- **Use:** closes a robot vacuum's dust bin. The owner lifts the full bin out by this lid, sees how full it is, and opens it over a waste bin without tools.
- **Datum:** the bin's rim, z = 0, origin at its centre.
- **Rim:** 169.2 x 77.5 mm outside, 6 mm corner radii, wall 2.2 mm. The walls lean inward by 3° going down.
- **Seal:** a foam ring 2 mm thick, as wide as the rim, to be squeezed by about a third.
- **Ledges:** one in the middle of each short end, 14 mm wide, 0.5 mm proud of the rim at its top and 0.37 mm at its foot. Its lower face is at z = −12.
- **Room:** the robot's top cover is at z = 4.5. The well round the bin has its end walls at x = ±89 there, and they lean in by 3° going down.
- **Loads:** under 0.5 kg with dust; fan suction of up to 4 kPa.
- 100,000 a year.

Dust has to be visible, so the lid is moulded in clear ABS, 2.2 mm thick.

- **Seal:** the plate lies 1.3 mm above the rim and squeezes the 2 mm foam by 0.7 mm. A skirt reaches 2 mm into the bin and centres the lid.
- **Clips:** one at each end, 20 mm wide and 1.4 mm thick at its root. Their barbs, 5 mm wide, catch about 0.7 mm under the ledges. To pass a ledge's top they bend out 0.85 mm; over 13.3 mm, that strains a clip of even section about 1.0 %. The window leaves the clip's root about 6 mm on each side, where the strain gathers to roughly 1.3 %; ABS stands up to about 1.5 % many times. A clip 1.8 mm thick with a barb 11 mm wide would keep only 4 mm on each side and strain roughly 2 % there, and sharp inside corners would help it to crack; so the corners at the root and in the window are rounded by 0.8 mm. Each clip ends 4.5 mm below its barb's catching face, which leaves an edge for a finger.
- **Windows:** a slot through the plate over each barb lets the mould form it without a slide. The mould's halves close on the slot's bin-side face and its ends over 13.3 mm. At a lean of 0.6° they would rub and wear there, so these faces lean 3°. That takes the slot about 0.6 mm further over the seal, and the plate still backs 1.05 mm of the seal's width there.
- **Grip:** only 1 mm is free above the lid, so no handle can stand up. Two wells, 36 x 15.6 mm and 10 mm deep, leave a bar 6.4 mm wide at the top between them to pinch. It is hollow below, which keeps its walls even.

The part in CadQuery (millimetres):

```python
"""Bin lid. A clip at each end draws it down on its seal; the bin is carried by its grip.

The origin is the robot's: the bin's rim lies at z = 70, with its centre at x = 0, y = 45.25.
"""

import math

import cadquery as cq

WALL = 2.0
RIB_DRAFT = 0.6
SHUT_OFF = 3  # the lean of faces on which the mould's halves close
ROOT, SMALL_ROOT = WALL / 2, 0.8  # radii in the corners between walls, and at thin walls and bosses
SIDES = (-1, 1)
BIN_X = 84.6
BIN_FRONT = 6.5
BIN_BACK = 84
BIN_TOP = 70
BIN_R = 6
BIN_WALL = 2.2
BIN_LEAN = 3
BIN_LID = BIN_TOP + 1.3
CLIP_Y = (BIN_FRONT + BIN_BACK) / 2
CLIP_Z = 58


def pad(w, h, at, z0, z1, taper=RIB_DRAFT, r=0.0):
    """A rectangle extruded from z0 to z1, with its sides drafted inward on the way."""
    outline = cq.Sketch().rect(w, h)
    if r:
        outline = outline.vertices().fillet(r).reset()
    plane = cq.Plane(origin=(at[0], at[1], z0), xDir=(1, 0, 0), normal=(0, 0, z1 - z0))
    return cq.Workplane(plane).placeSketch(outline).extrude(abs(z1 - z0), taper=taper)


def block(x0, x1, width, z0, z1, taper=RIB_DRAFT):
    """A drafted block from x0 to x1, centred on the clip."""
    return pad(x1 - x0, width, ((x0 + x1) / 2, CLIP_Y), z0, z1, taper)


def bin_pad(more, z0, z1, taper):
    """A drafted extrusion of the bin's outline."""
    return pad(2 * (BIN_X + more), BIN_BACK - BIN_FRONT + 2 * more, (0, CLIP_Y), z0, z1, taper, BIN_R + more)


top, barb = BIN_LID + BIN_WALL, BIN_X - 0.35

# with the edge of the plate that it hangs from, into which its root is rounded
clip = (
    block(BIN_X - 1, BIN_X + 2.7, 20, top, CLIP_Z - 4.5)
    .cut(block(BIN_X - 5, BIN_X + 1.5, 30, CLIP_Z - 5, BIN_LID))
    .edges(cq.selectors.NearestToPointSelector((BIN_X + 1.4, CLIP_Y, BIN_LID)))
    .fillet(SMALL_ROOT)
)
clip = clip.union(
    cq.Workplane("XZ", origin=(0, CLIP_Y, 0))
    .polyline([(BIN_X + 1.8, CLIP_Z), (barb, CLIP_Z), (barb, CLIP_Z - 0.6), (BIN_X + 1.8, CLIP_Z - 3.4)])
    .close()
    .extrude(2.5, both=True)
)

# the mould's halves close on its bin-side face and its ends; its outer face shapes the clip
lean = (top - CLIP_Z) * math.tan(math.radians(SHUT_OFF))
draft = (top - CLIP_Z) * math.tan(math.radians(RIB_DRAFT))
window = (
    block(barb - 0.1 - lean, BIN_X + 4 + lean, 6.2 + 2 * lean, top, CLIP_Z, SHUT_OFF)
    .intersect(block(BIN_X - 5 - draft, BIN_X + 1.5 + draft, 30 + 2 * draft, top, CLIP_Z))
    .edges("not(|X or |Y)")
    .fillet(SMALL_ROOT)
)

part = (
    bin_pad(0, BIN_LID, top, 0)
    .union(bin_pad(-BIN_WALL - 0.15, BIN_LID, BIN_TOP - 2, BIN_LEAN))
    .cut(bin_pad(-BIN_WALL - 1.6, BIN_TOP - 2, BIN_LID, RIB_DRAFT).faces(">Z").edges().fillet(SMALL_ROOT))
    .union(clip)
    .union(clip.mirror("YZ"))
    .cut(window)  # a window over each barb frees the mould
    .cut(window.mirror("YZ"))
)

for side in SIDES:  # finger wells on both sides of a grip
    at = (0, CLIP_Y + side * 11)
    well = pad(40, 19.6, at, BIN_LID, BIN_LID - 10, BIN_LEAN, 6).faces("<Z").edges().fillet(ROOT + WALL)
    hollow = pad(36, 15.6, at, top, top - 10, BIN_LEAN, 4).faces("<Z").edges().fillet(ROOT)
    part = part.union(well).cut(hollow)

part = part.edges(
    cq.selectors.BoxSelector((-21, CLIP_Y - 21, BIN_LID - 0.1), (21, CLIP_Y + 21, BIN_LID + 0.1))
).fillet(ROOT)

result = part
```
